- The visible top of a bottle stopper that should look like a cut gem, clear, with a flat table.
- It closes a hollow polycarbonate lower half. Datum: the joint plane and the stopper's axis.
- Lower half at the joint: a hexagon 38 mm across corners, with a round recess 29.6 mm across and 1.4 deep. The land left between them is at least 1.6 mm wide.
- A breathing slot, 1 mm wide, crosses the rear of that land down to 2.4 mm below the joint. It must stay open.
- A child pulls the stopper out by this end, with up to about 19 N.
- Splashed with water, dropped now and then.
- Yearly need: 200,000. The joint is never reopened.

The joint decides the underside. A ring-shaped spigot, 29.4 mm across, centres the crown in the recess with 0.1 mm all round. It is 1.2 mm deep against 1.4, so the outer land meets first and can be welded ultrasonically. A flat land would have no ridge to melt first, and the weld would be patchy. So the crown's land carries a pointed ridge 0.5 mm high and 0.6 mm wide at its foot, on a circle 31.2 mm across. Even a weld no wider than that foot has about 58 mm², so a 19 N pull is under 0.4 MPa. Where the ridge crosses the slot, it hangs only 0.5 mm into the 2.4 mm depth. The spigot ends 1.2 mm above the slot's bottom, and gas still gets out.

PC matches the lower half, which a weld needs, and is clear and tough. Above the joint a 1.5 mm upright band forms the gem's girdle. Six facets then slope to a table 17 mm across corners, 5.5 mm above the joint.

The inside is hollowed to a smaller hexagon, which leaves 2.4 mm under the table and keeps thick plastic from sinking there. Injection moulding gives the facets their polish, and the parting line hides under the girdle.

CAD program (CadQuery, mm):

```python
"""Stopper crown, table up. Its axis is z, and the joint plane lies at z = 108."""

import math
import cadquery as cq

RIB = 1.2
GEM_R = 19
TABLE_R = 8.5
GIRDLE_Z, GIRDLE_H, TOP_Z = 108, 1.5, 113.5
SPIGOT_R, SPIGOT_H = 14.7, 1.2
RIDGE_R, RIDGE_W, RIDGE_H = 15.6, 0.6, 0.5  # on the land; it melts first and makes the weld


def tan(a):
    return math.tan(math.radians(a))


gem = (
    cq.Workplane("XY", origin=(0, 0, GIRDLE_Z))
    .polygon(6, 2 * GEM_R)
    .workplane(offset=GIRDLE_H)
    .polygon(6, 2 * (GEM_R - 0.05))
    .workplane(offset=TOP_Z - GIRDLE_Z - GIRDLE_H)
    .polygon(6, 2 * TABLE_R)
    .loft(ruled=True)
)

# spigot ring, with 5 degrees of draft on both walls
draft = SPIGOT_H * tan(5)
spigot = (
    cq.Workplane("XZ")
    .polyline([
        (SPIGOT_R, GIRDLE_Z),
        (SPIGOT_R - draft, GIRDLE_Z - SPIGOT_H),
        (SPIGOT_R - RIB, GIRDLE_Z - SPIGOT_H),
        (SPIGOT_R - RIB - draft, GIRDLE_Z),
    ])
    .close()
    .revolve(360, (0, 0, 0), (0, 1, 0))
)

# weld ridge, point down
ridge = (
    cq.Workplane("XZ")
    .polyline([
        (RIDGE_R - RIDGE_W / 2, GIRDLE_Z),
        (RIDGE_R, GIRDLE_Z - RIDGE_H),
        (RIDGE_R + RIDGE_W / 2, GIRDLE_Z),
    ])
    .close()
    .revolve(360, (0, 0, 0), (0, 1, 0))
)

pocket = (
    cq.Workplane("XY", origin=(0, 0, GIRDLE_Z))
    .polygon(6, 2 * (SPIGOT_R - RIB - 0.3))
    .workplane(offset=TOP_Z - 2.4 - GIRDLE_Z)
    .polygon(6, 2 * (TABLE_R - 1))
    .loft(ruled=True)
)

result = gem.union(spigot).union(ridge).cut(pocket)
```
